A server's lid slides 6.5 mm forward to lock. Design the hand lever, carried by the lid, that drives it both ways and stays down by itself. Datum: the lever's 2 mm pivot pin, across the lid; x back, z up; mm.
- Lid: top z 5.1, underside z 4.3. Window x -30.2 to 7.5, 17 wide, with an 11 wide finger notch running forward from it.
- Housing under the lid: side faces 17 apart. Its floor, 0.8 thick with its top at z -3.5, runs from x -24 to -13 and stops the open lever.
- Fixed post on the chassis: upright, 4 mm thick, top at z -7, at x 0 with the lid shut and x -6.5 with it open. A plate lies below at z -14.5.

The lever must lie flush when shut and work without tools. Volume: 100,000 a year.

The lever is a plate 2 mm thick and 16 mm wide, flush with the lid, with a box under the pivot that straddles the post. The box's slot is 5.4 mm wide for the 4 mm post. Its front wall reaches z -13.5 and draws the lid shut. The rear wall ends at z -9.5, and it pushes the lid back on opening.

The front wall is also the stop for the open lever, and this sets its length. At 51° it meets the lower rear edge of the housing floor, which lies 13.69 mm from the pin. The foot of a wall ending at z -13 would reach 13.87 mm. Play and tolerances can use up that 0.2 mm, and the lever then swings past. At z -13.5 the foot reaches 14.34 mm, which gives 0.6 mm of overlap and leaves 1 mm above the plate.

The catch is moulded in. At the free end a U-shaped tab, 1.2 mm thick with a 2.2 mm gap, carries a barb that hooks 1 mm under the lid's edge. A finger in the notch bends it back. If the front leg bent alone, over some 12 mm, the strain would be 1.5 x 1.2 x 1 / 12² = 1.3 per cent, which PC-ABS V0 stands for occasional use. The rear leg and the foot of the U bend too, which more than halves it.

Two side ribs stiffen the plate. The pivot bore is 1.98 mm, to grip the pin, and one side core makes it. The rest parts straight up and down.

CAD program (CadQuery, mm):

```python
"""Lid lever. About its pin. The box under it straddles the fixed post on the chassis: its short wall cams the lid back, its long one draws it shut.
The U-shaped tab at the free end snaps under the lid."""

import cadquery as cq

SHEET = 0.8
TOP = 42.2
SIDES = (1, -1)
PIN_HOLE = 1.98
LEVER_Z = 37.9
LEVER_FRONT = -29.7
LEVER_HALF = 8
TAB_T = 1.2
TAB_GAP = 2.2
TAB_HALF = 5
TAB_FOOT = -8.2

top, under, front, half = TOP + SHEET - LEVER_Z, TOP + SHEET - LEVER_Z - 2, LEVER_FRONT, LEVER_HALF
tab_length = 2 * TAB_T + TAB_GAP

top_plane = cq.Workplane("XY", origin=(0, 0, top))
under_plane = cq.Workplane("XY", origin=(0, 0, under))

plate = under_plane.center((front + 5) / 2, 0).rect(5 - front, 2 * half).extrude(top - under)
rails = (
    under_plane.pushPoints([((front + 6.2) / 2, s * (half - 1)) for s in SIDES])
    .rect(-front - 6.2, 2)
    .extrude(-2.6 - under, taper=0.6)
)
# the foot of the box's front wall stops the open lever under the housing floor
box = under_plane.rect(10, 2 * half).extrude(-13.5 - under, taper=0.6)
cavity = (
    cq.Workplane("XY", origin=(0, 0, -13.5))
    .rect(5.4, 2 * (half - 1.9))
    .extrude(under + 13.5, taper=0.6)
)
wall_cut = (
    cq.Workplane("XZ")
    .polyline([(-2.7, -13.5), (2.4, -9.5), (6, -9.5), (6, -13.5)])
    .close()
    .extrude(half, both=True)
)

tab = (
    under_plane.center(front + tab_length / 2, 0)
    .rect(tab_length, 2 * TAB_HALF)
    .extrude(TAB_FOOT - TAB_T - under, taper=0.5)
)
lip = under_plane.center(front + TAB_T / 2, 0).rect(TAB_T, 2 * half).extrude(-3, taper=0.5)
tab_slot = (
    top_plane.center(front + TAB_T + TAB_GAP / 2, 0)
    .rect(TAB_GAP, 2 * (half + 1))
    .extrude(TAB_FOOT - top, taper=0.5)
)
nose = (
    cq.Workplane("XZ")
    .polyline([
        (front + 0.2, under + 0.9),
        (front - 1.5, under + 0.9),
        (front - 1.5, under),
        (front + 0.2, under - 3),
    ])
    .close()
    .extrude(half - 0.1, both=True)
)
pin_hole = cq.Workplane("XZ").circle(PIN_HOLE / 2).extrude(half, both=True)

result = (
    plate.union(rails)
    .union(box)
    .cut(cavity)
    .cut(wall_cut)
    .union(tab)
    .union(lip)
    .cut(tab_slot)
    .union(nose)
    .cut(pin_hole)
)
```
